The blades of a folding drone propeller swing on pivots between two hub plates. A sliding ring is wanted on each face of every blade root.

- Pivot: steel sleeve, 5.9 mm outside.
- Blade root: glass-filled nylon, round, 22 mm across and 6 thick.
- The hub plates are 8.3 mm apart. That gap also holds a steel wave washer, 12 mm across, which needs 0.7 mm and presses everything together.
- Motion: up to 92° each way by hand when folding, and small swings in flight. Friction should be light and steady.
- Each blade lifts with up to 31 N far out from the pivot, which tries to tip its root.
- No grease, because dust sticks to it.
- 2,400 a year.

Glass-filled nylon would scour a metal plate, and grease is ruled out, so the ring has to be slippery by itself. Acetal is, and it comes as flat sheet that a laser cuts to size with no tooling.

The gap sets the thickness: 8.3 − 6 − 0.7 leaves 1.6 mm for two rings, so 0.8 each. The wave washer then works at its intended height, and friction stays alike from blade to blade.

The outside is 20 mm, 1 mm inside the root's edge all round. A wide ring gives the blade's lift a long base to push against, so the root tips less. It also spreads the wave washer's narrow contact. The 6.2 mm hole turns freely on the 5.9 sleeve. Both faces are alike, so it cannot be fitted wrongly.

CAD program (CadQuery, mm):

```python
"""Blade washer."""

import cadquery as cq

GAP = 0.2
WASHER = 0.8
EYE_R = 11
SLEEVE_D = 6


def make_blade_washer():
    return tube(2 * EYE_R - 2, SLEEVE_D + GAP, WASHER)


def tube(outside, inside, long):
    return cq.Workplane("XY").circle(outside / 2).circle(inside / 2).extrude(long)


result = make_blade_washer()
```
